We need a carrier for a coil that magnetises a block magnet inside a grinding chuck. The magnet stack is 44 × 24 mm with R2 corners, and stands 32 mm high on a steel floor, our datum. A steel pole rests on the magnet's top and must not touch your part.

The coil is 70 turns of 1.7 mm wire, 1.8 mm over the enamel, machine-wound on the carrier and then taped. Its sleeved start has to get out from the innermost layer at the upper end, on whichever side the wiring needs. Pulses are 120 A at up to 360 V.

Room in plan is 69 × 50 mm, centred on the magnet, with corners rounded by 12 mm or more. The assembly slips over the magnet from above and is potted in epoxy. It runs at up to 60 °C. Quantity: 1,400 a year.

At 1,400 a year an injection mould is justified. Glass-filled PA6 is stiff enough to take the winding's pressure on thin walls, and the V0 grade suits a 360 V coil.

Five layers of 14 turns need 25.2 mm between the flanges and 9 mm of depth. The spool gives 27.1 and 9.5 mm, which leaves room for tape. That makes the flanges 66.8 × 46.8 mm with R13.4 corners, inside the room allowed.

Height is 30.5 mm, so the pole bears on the magnet 1.5 mm above, and resin can close round the magnet there. The bore is 44.4 × 24.4 mm at the top and opens downward by 0.5° a side, for release from the core and an easy start over the magnet.

Walls stay between 1.4 and 1.7 mm. The flanges thin to 1.5 mm at the rim so that side cores draw out. Four slots, 2.5 mm wide, cut the upper flange almost to the tube, so the start can leave at either end of either long side.

CAD program (build123d, mm):

```python
"""Small former."""

from build123d import *

SMALL = (44, 24)
MAGNET_CORNER = 2
FORMER_H, FORMER_PLAY = 30.5, 0.2  # lower than its magnets: the pole bears on these, and resin seals round them
FORMER_WALL = 1.7
FLANGE_RIM = 1.5
FORMER_ROOT = 0.6
FORMER_DRAFT = 0.5
LEAD_X, LEAD_SLOT = 10, 2.5  # the winding's sleeved start leaves by a slot in the upper flange
COIL_BUILD = 9.5
TUBE = FORMER_PLAY + FORMER_WALL
FLANGE = TUBE + COIL_BUILD
TOP = (Align.CENTER, Align.CENTER, Align.MAX)


def round_magnet(size, margin):
    """A magnet's outline, grown by a margin."""
    with BuildSketch() as plan:
        RectangleRounded(size[0] + 2 * margin, size[1] + 2 * margin, MAGNET_CORNER + margin)
    return plan.sketch


size = SMALL

with BuildPart() as former:
    extrude(round_magnet(size, FLANGE), FLANGE_RIM)
    loft([Pos(0, 0, FLANGE_RIM) * round_magnet(size, FLANGE), Pos(0, 0, FORMER_WALL) * round_magnet(size, TUBE)])
    extrude(round_magnet(size, TUBE), FORMER_H / 2)
    fillet(former.edges().filter_by_position(Axis.Z, FORMER_WALL - 0.01, FORMER_WALL + 0.01), FORMER_ROOT)
    mirror(about=Plane.XY.offset(FORMER_H / 2))
    extrude(Pos(0, 0, FORMER_H) * round_magnet(size, FORMER_PLAY), -FORMER_H, taper=-FORMER_DRAFT, mode=Mode.SUBTRACT)
    with Locations((0, 0, FORMER_H)), GridLocations(size[0] - 2 * LEAD_X, size[1] + 2 * FLANGE, 2, 2):
        Box(LEAD_SLOT, 2 * (COIL_BUILD - FORMER_ROOT), 2 * FORMER_WALL, align=TOP, mode=Mode.SUBTRACT)

result = former.part
```
